- Joins two aluminium tubes end to end into one dry float for 500 m depth, 5 MPa outside.
- Tubes: 140 mm outside. Each is bored to 134 mm for 34 mm from its end, with a wider mouth of 136 mm over the first 11 and a 20 degree lead-in between.
- The tubes' end faces stand 26 mm apart.
- Each tube has three clearance holes for M4 screws, 7 mm from its end, at 210, 270 and 330 degrees. Round each hole a spot face is left bare, for a serrated washer under the screw's head.
- The sea also presses the tubes together, with 77 kN.
- The joint must be tight for years, come apart for inspection, and conduct, so that one anode protects the whole float.
- Every gram saved is lift gained.
- Twelve a year.

Tightness for years suggests two seals in a row. Each end has a 32 mm spigot of 133.88 mm with two O-rings of 3.55 cord in grooves 2.64 deep, which leaves them 2.7 up to the bore. Before they reach the bore they measure 135.7 mm outside, so they pass the 136 mm mouth and its screw holes untouched.

Between the spigots a 26 mm band, flush with the tubes, takes their push. After the chamfers about 650 mm² of end face remain, and 77 kN gives 118 MPa, about half of what 6061-T6 bears.

Metal stays inside only where it works. Under the screws the bore is 113 mm, so M4 threads 7 deep end blind and can't leak. It opens to 123 under the O-rings and to 126 in the middle, where a 7 mm wall bears 50 MPa.

The ring is turned and drilled, then hard anodised, and painted only on the outside of its band: paint on the spigots would fill their 0.06 mm of play a side. The threads are masked from both: the six screws carry the anode's current across the joints.

CAD program (FreeCAD, mm):

```python
"""Float ring."""

import FreeCAD as App
import Part
from FreeCAD import Vector
from math import cos, radians, sin

PITCH = {3: 0.5, 4: 0.7, 5: 0.8, 6: 1, 8: 1.25, 10: 1.5, 12: 1.5, 20: 1.5}  # M12 and M20 are fine, as on cable glands
GROOVE = {1.5: (1.15, 2.1), 2: (1.5, 2.7), 2.65: (2, 3.6), 3.55: (2.7, 4.8)}  # ISO 3601, by cord: depth, width


def holes(d, depth, spots):
    return [(d, depth, Vector(*at), Vector(*way)) for at, way in spots]


def polar(radius, angle):
    return radius * cos(radians(angle)), radius * sin(radians(angle))


def radial(d, z, angles):
    return [((*polar(d / 2, a), z), (*polar(-1, a), 0)) for a in angles]


def groove(d, z, cord):
    """The corners of an O-ring groove from z upward."""
    depth, width = GROOVE[cord]
    root = round(d) - 2 * depth
    return [(d, z), (root, z), (root, z + width), (d, z + width)]


FLOAT_D = 140
FLOAT_JOINT = 26
FLOAT_HOLLOW, FLOAT_RECESS = 113, 126
FLOAT_BORE = 134
SPIGOT_L, SPIGOT_SCREW, SPIGOT_RINGS, BIG_CORD = 32, 7, (15, 23), 3.55
ROOT_STEP, ROOT_L, SPIGOT_PLAY = 1.9, 10.5, 0.12
FLOAT_SPIGOT = FLOAT_BORE - SPIGOT_PLAY
FLOAT_ROOT = FLOAT_SPIGOT + ROOT_STEP
FLOAT_SCREWS = (210, 270, 330)


def spigot_root(d, z):
    """The step that takes the radial screws; the O-rings pass the screw holes of the wider mouth untouched."""
    return [(d + ROOT_STEP, z), (d + ROOT_STEP, z + ROOT_L), (d, z + ROOT_L + 2.5)]


def spigot_up(d, z):
    return [*spigot_root(d, z), *(p for at in SPIGOT_RINGS for p in groove(d, z + at, BIG_CORD)), (d, z + SPIGOT_L, 1)]


def flare(bore, z):
    """Down the inside of a spigot, which is thick only under its screws."""
    return [(bore + 10, z + SPIGOT_L, 0.5), (bore + 10, z + 16), (bore, z + 11)]


def downward(points):
    return [(p[0], -p[1], *p[2:]) for p in reversed(points)]


FLOAT_RING = [*downward(spigot_up(FLOAT_SPIGOT, 0)), (FLOAT_D, 0, 0.3), (FLOAT_D, FLOAT_JOINT, 0.3), *spigot_up(FLOAT_SPIGOT, FLOAT_JOINT), *flare(FLOAT_HOLLOW, FLOAT_JOINT),
              (FLOAT_HOLLOW, FLOAT_JOINT + 2), (FLOAT_RECESS, FLOAT_JOINT + 2), (FLOAT_RECESS, -2), (FLOAT_HOLLOW, -2), *downward(flare(FLOAT_HOLLOW, 0))]
FLOAT_RING_HOLES = [h for z in (-SPIGOT_SCREW, FLOAT_JOINT + SPIGOT_SCREW) for h in holes(4, 7, radial(FLOAT_ROOT, z, FLOAT_SCREWS))]


def corners(profile):
    """The points of a turned profile in the XZ plane, with its chamfers worked in."""
    points = [(Vector(item[0] / 2, 0, item[1]), item[2] if len(item) > 2 else 0) for item in profile]
    out = []
    for k, (p, size) in enumerate(points):
        if size:
            for n in (k - 1, k + 1):
                way = points[n % len(points)][0] - p
                out.append(p + way * (size / way.Length))
        else:
            out.append(p)
    return out


def half_section(profile):
    points = corners(profile)
    return Part.Face(Part.makePolygon(points + points[:1]))


def drill(piece, table):
    """Cuts a table of tapped holes in the part; under a blind thread the core hole runs two pitches on."""
    over = 1  # the cutters start this far outside the round face
    for d, depth, at, way in table:
        start = at - way * over
        piece = piece.cut(Part.makeCylinder(d / 2, depth + over, start, way))
        piece = piece.cut(Part.makeCylinder((d - PITCH[d]) / 2, depth + 2 * PITCH[d] + over, start, way))
    return piece


piece = Part.makeSolid(half_section(FLOAT_RING).revolve(Vector(0, 0, 0), Vector(0, 0, 1), 360))

result = drill(piece, FLOAT_RING_HOLES)
Part.show(result)
```
